This is the outer skin of a robot thumb's tip, 29 mm from hinge to end; 150 are needed a year. It slides over a metal frame of 6.3 mm radius with flats 3.7 mm above and below the axis, which ends at 21.2 mm and has a shoulder 1 mm high at 5.6 mm from the hinge. In the frame, from 8.9 to 19.9 mm, sits a drive up to 10.2 mm across its flats and 11 mm across its rounded corners, which stands out above and below the frame's flats. A circuit board 7 mm wide on the back reaches 6.6 mm from the axis. The hinge is a ball of 7.4 mm radius with 6.6 mm bush heads at its sides, and bends from 20 degrees back to 90 degrees forward. A soft oval pad, 19.1 by 12.6 mm, starts at 9 mm and faces 54 degrees round the axis from the bending direction. Under it lie a film sensor 0.3 mm thick and, at 24.4 mm, a force sensor 4.5 mm square and 1.6 high. The pad is pressed with 20 N.

The skin is a free form with pockets at an angle, and only 150 are needed, so I print it in PA12. A mould would need slides for the turned pad and the hinge.

It is up to 16.6 mm wide and ends in a dome with a raised nail. Inside, there is 0.2 mm round the frame's curved sides and the board. The frame's flats, with 0.4 mm of play in all over a width of 10.2 mm, keep the shell from turning by more than about 2 degrees either way, and two barbs overlap its shoulder by 0.4 mm, so it snaps on without a screw.

The pad's pocket is an oval turned by 54 degrees. Over the frame its floor is a cylinder of 7.3 mm radius, which leaves a 0.8 mm wall for the film sensor to lie on. Beyond the frame's end there is depth for the force sensor, in a 4.9 mm square pocket. A slot lets both sensors' leads in. The hinge end is cut back in a curve so that the joint can bend.

The model, in CadQuery:

```python
"""Thumb tip shell."""

import math
import cadquery as cq

THUMB_TIP = 29
BOX_D, BOX_FLATS = 11, 10.2  # the drive's box
FLAT, CAP, WALL_FRONT = 3.7, 7, 5.9  # the hinge
THUMB_IP_BALL = 7.4
BALL_GAP = 0.25
FIT = 0.2
RAIL = 6.3  # outer radius of a frame round that drive
DRIVER = (14.5, 7, 0.6)
DRIVER_PARTS = ((3.1, 0.55), (2.25, 0.9))  # within so far of its middle line its parts stand so high
FILM = 0.3  # a film sensor
CUSHION_GAP = 0.5
LINK_SENSOR = (4, 4, FILM)
TIP_SENSOR = (4.5, 4.5, 1.6)
FULLNESS = 2.15
RIM_EDGE = 0.5
BARB = 0.4
PAD_END = 0.9
NAIL_LENGTH, NAIL_WIDTH, NAIL_PROUD = 12, 8.6, 0.35
THUMB_TIP_ROWS = [(0, 8.1, -8.5, 7.8), (0.25, 8.3, -8.6, 8.1), (0.5, 8.2, -8.3, 8.2), (0.75, 8.0, -8.0, 8.1), (1, 7.5, -7.5, 7.6)]
THUMB_DOME = 7.5
THUMB_TIP_RIM = [(1.7, -11), (2.2, -3), (3.8, 1.4), (6.8, 4.3), (9.9, 10)]
THUMB_PAD_START, THUMB_PAD_WIDTH, THUMB_PAD_TURN, THUMB_PAD_FLOOR, THUMB_SENSOR_AT = 9, 12.6, 54, 3.4, 24.4
THUMB_NOSE = 21.2
FAR = 200


def polar(radius, degrees):
    return (radius * math.cos(math.radians(degrees)), radius * math.sin(math.radians(degrees)))


def skin(sections):
    """A smooth solid through closed sections, each a list of points."""
    wires = []
    for points in sections:
        edge = cq.Edge.makeSpline([cq.Vector(*p) for p in points], periodic=True, parameters=list(range(len(points) + 1)))
        wires.append(cq.Wire.assembleEdges([edge]))
    return cq.Solid.makeLoft(wires)


def oval(x, half, back, front, power=FULLNESS):
    """A limb's section: a superellipse, widest level with the hinge."""
    bent = lambda v: math.copysign(abs(v) ** (2 / power), v)
    turns = [polar(1, -90 + 22.5 * k) for k in range(16)]
    return [(x, half * bent(c), (front if s > 0 else -back) * bent(s)) for c, s in turns]


def between(rows, at):
    """The row at that place, on curves through the given rows that never overshoot them."""
    rates = [[(v - u) / (b[0] - a[0]) for u, v in zip(a, b)] for a, b in zip(rows, rows[1:])]
    slopes = [rates[0], *([2 * p * q / (p + q) if p * q > 0 else 0 for p, q in zip(a, b)] for a, b in zip(rates, rates[1:])), rates[-1]]
    k = max(min(sum(r[0] <= at for r in rows) - 1, len(rows) - 2), 0)
    step = rows[k + 1][0] - rows[k][0]
    t = (at - rows[k][0]) / step
    return [(1 + 2 * t) * (1 - t) ** 2 * a + t * (1 - t) ** 2 * step * p + t * t * (3 - 2 * t) * b + t * t * (t - 1) * step * q
            for a, b, p, q in zip(rows[k], rows[k + 1], slopes[k], slopes[k + 1])]


def limb(rows, start, end, dome=0, proud=0):
    """The outer body of a link from start to end, closed by a dome of that depth."""
    count = 8 if dome else 4
    table = [(start + (end - dome - start) * k / count, *between(rows, k / count)[1:]) for k in range(count + 1)]
    for angle in (20, 40, 58, 74, 85) if dome else ():
        size, rise = polar(1, angle)
        table.append((end - dome + (dome + proud) * rise, *(v * size for v in rows[-1][1:])))
    return skin([oval(x, half + proud * half / rows[-1][1], back - proud * half / rows[-1][1], front + proud * half / rows[-1][1]) for x, half, back, front in table])


def trim_waste(rim):
    """What is cut from a sleeve to bring it back to its rim round the hinge."""
    points = [(z, x) for x, z in rim]
    return (
        cq.Workplane("ZX")
        .moveTo(*points[0])
        .spline(points[1:], includeCurrent=True)
        .lineTo(points[-1][0], points[-1][1] - 20)
        .lineTo(points[0][0], points[0][1] - 20)
        .close()
        .extrude(30, both=True)
    )


def drive_room(length):
    """Room that the drive and its board take in the shell; the room for a sensor on the drive's front stays empty here."""
    flat = BOX_FLATS / 2
    board = flat + DRIVER[2]
    r = BOX_D / 2 + FIT
    half_board = DRIVER[1] / 2 + FIT
    side = [(half_board, -board - FIT), *((y + FIT, -board - high - FIT) for y, high in DRIVER_PARTS)]
    half_sensor, top = LINK_SENSOR[1] / 2 + FIT, flat + FILM + CUSHION_GAP
    upper = math.degrees(math.acos(half_sensor / r))
    lower = -math.degrees(math.acos(half_board / r))
    middle, shoulder = polar(r, upper / 2), polar(r, upper)
    return (
        cq.Workplane("YZ")
        .moveTo(0, top)
        .lineTo(half_sensor, top)
        .lineTo(half_sensor, shoulder[1] + FIT)
        .threePointArc((middle[0], middle[1] + FIT), (r, FIT))
        .lineTo(r, 0)
        .threePointArc(polar(r, lower / 2), polar(r, lower))
        .lineTo(*side[0])
        .lineTo(*side[1])
        .lineTo(*side[2])
        .lineTo(0, side[2][1])
        .close()
        .extrude(length)
        .mirror("XZ", union=True)
    )


def rail_room(length):
    """The frame's room with its play: FIT round the curved sides, none at the back flat, and twice FIT at the front one."""
    flats = cq.Workplane("YZ").moveTo(0, FIT).rect(FAR, 2 * (FLAT + FIT)).extrude(length)
    return cq.Workplane("YZ").circle(RAIL + FIT).extrude(length).intersect(flats)


def barb(side):
    """A barb that catches before the rails' shoulder as the sleeve slides toward the ball."""
    back = WALL_FRONT - 0.35
    points = [(back, side * (RAIL + 0.3)), (back, side * (RAIL - BARB)), (back - 0.3, side * (RAIL - BARB)), (back - 1.5, side * (RAIL + 0.3))]
    return cq.Workplane("XY").polyline(points).close().extrude(1.2, both=True)


def turned(tool):
    """Turns a tool from the front to the thumb's pad."""
    return tool.rotate((0, 0, 0), (1, 0, 0), THUMB_PAD_TURN)


def thumb_pocket():
    start, end = THUMB_PAD_START, THUMB_TIP - PAD_END
    return turned(
        cq.Workplane("XY", origin=((start + end) / 2, 0, THUMB_PAD_FLOOR))
        .ellipse((end - start) / 2, THUMB_PAD_WIDTH / 2)
        .extrude(10)
    )


def nail(rows, length, dome, width):
    start, end = length - NAIL_LENGTH, length - 1
    outline = (
        cq.Workplane("XY", origin=((start + end) / 2, 0, -FAR))
        .ellipse((end - start) / 2, width / 2)
        .extrude(FAR - 2)
    )
    return cq.Workplane(obj=limb(rows, 1, length, dome, NAIL_PROUD)).intersect(outline)


THUMB_CORE = RAIL + FIT + 0.8  # radius under the thumb's pad, where a film sensor lines its seat


def thumb_core():
    return (
        cq.Workplane("XY")
        .polyline([(0, 0), (0, THUMB_CORE), (THUMB_NOSE + FIT, THUMB_CORE), (THUMB_NOSE + 1, THUMB_CORE - 0.8), (THUMB_NOSE + 1, 0)])
        .close()
        .revolve(360, (0, 0, 0), (1, 0, 0))
    )


shell = cq.Workplane(obj=limb(THUMB_TIP_ROWS, 1, THUMB_TIP, THUMB_DOME)).cut(trim_waste(THUMB_TIP_RIM))
shell = shell.faces("%EXTRUSION").edges().fillet(RIM_EDGE)
shell = shell.union(nail(THUMB_TIP_ROWS, THUMB_TIP, THUMB_DOME, NAIL_WIDTH + 1.5))
shell = shell.cut(thumb_pocket().cut(thumb_core()))
shell = shell.cut(drive_room(THUMB_NOSE + FIT))
shell = shell.cut(rail_room(THUMB_NOSE + FIT))
shell = shell.union(barb(1)).union(barb(-1))

# Room for the joint's ball, and notches that clear the bush heads at its sides
shell = shell.cut(cq.Workplane("XY").sphere(THUMB_IP_BALL + BALL_GAP).rotate((0, 0, 0), (1, 0, 0), 90))
shell = shell.cut(cq.Workplane("ZX").circle(CAP / 2 + FIT).extrude(FAR, both=True))

sensor_seat = cq.Workplane("XY", origin=(THUMB_SENSOR_AT, 0, THUMB_PAD_FLOOR - TIP_SENSOR[2])).box(
    4.9, 4.9, TIP_SENSOR[2] + 0.1, centered=(True, True, False)
)
shell = shell.cut(turned(sensor_seat))
lead_slot = cq.Workplane("XY", origin=(THUMB_NOSE, 0, THUMB_PAD_FLOOR - TIP_SENSOR[2])).box(
    1.5, 3, THUMB_CORE, centered=(False, True, False)
)  # for both sensors' leads
shell = shell.cut(turned(lead_slot))

result = shell
```
